Please design the rear half of a neck restraint for a monkey of up to 9 kg. It is one flat half of a collar; the other half meets it edge to edge and slides away to let the head through.

The datum is the middle of the joint between the halves. The neck opening is 64 mm across and centred there. Side rails stand 172 mm apart, 9.5 mm thick, with 4.5 mm holes at 25 and 95 mm behind the joint for M4 screws, which reach up to 11 mm past the rail. The rails end 113 mm behind the joint. A padlock with a 6 mm shackle, its legs 26 mm apart, must bridge the joint 74 mm to one side, so that the halves cannot part.

The animal may push up with 200 N. It must be able to look down past the plate, and its skin rubs on the opening. Washed daily; two a year.

The rails set the width, 172 mm, and the plate runs their full 113 mm back from the joint. A half circle of 32 mm radius makes its share of the neck opening.

For strength I treat it as a beam between the rails: 200 x 172 / 4 = 8.6 N m. Behind the opening 81 mm of plate is left, and at 9.5 mm thick that gives 8,600 / 1,218 mm³ = 7 MPa. Polycarbonate takes this with a wide margin and does not shatter. It stays clear only if the daily wash is lukewarm water with a mild, neutral soap: alkaline cleaners and solvents craze it, and can crack it at the loaded threads.

The thickness also serves the screws. M4 threads, 12.5 mm deep, go straight into the edges and keep 2.75 mm of plastic on each side, so no brackets come near the animal. One 6.6 mm hole, 13 mm behind the joint, takes a leg of the shackle.

The plate is routed, with 3 mm corner radii, and tapped. The edge of the opening is rounded and polished by hand.

CAD program (OpenSCAD, mm):

```openscad
// Rear neck plate.

$fn = 96;
eps = 0.01;

SIDES = [1, -1];  // left, right
PITCH = 0.7;  // M4
TAP_DRILL = 3.3;  // M4
CLEAR = 6.6;  // M6
SHEET = 9.5;
CHAIR_X = 105;
CHAIR_IN = CHAIR_X - SHEET;
EDGE_TAP = 12.5;
NECK_BACK = -18;
NECK_SPLIT = 95;
NECK_D = 64;
NECK_SCREW = 70;
LOCK_X = -74;
SHACKLE = 26;

NECK_X = CHAIR_IN - SHEET;

// Blind tapped hole down from the origin, drilled three pitches deeper.
module tapped(d, depth) {
    translate([0, 0, -depth])
        cylinder(d = d, h = depth + eps);
    translate([0, 0, -depth - 3 * PITCH])
        cylinder(d = TAP_DRILL, h = depth + 3 * PITCH);
}

module neck_plate_outline(half, length) {
    offset(r = 3) offset(delta = -3)
        difference() {
            translate([-half, 0]) square([2 * half, length]);
            circle(d = NECK_D);
        }
}

// half width, length, screws from the split, and the hole for a leg of the padlock
module neck_plate(half, length, screws, lock) {
    // The edge of the neck hole is rounded and polished by hand
    difference() {
        linear_extrude(SHEET) neck_plate_outline(half, length);
        translate([lock[0], lock[1], -eps])
            cylinder(d = CLEAR, h = SHEET + 2 * eps);
        for (s = SIDES, y = screws)
            translate([s * half, y, SHEET / 2])
                rotate([0, s * 90, 0])
                    tapped(4, EDGE_TAP);
    }
}

neck_plate(
    NECK_X,
    NECK_SPLIT - NECK_BACK,
    [NECK_SPLIT, NECK_SPLIT - NECK_SCREW],
    [LOCK_X, SHACKLE / 2]
);
```
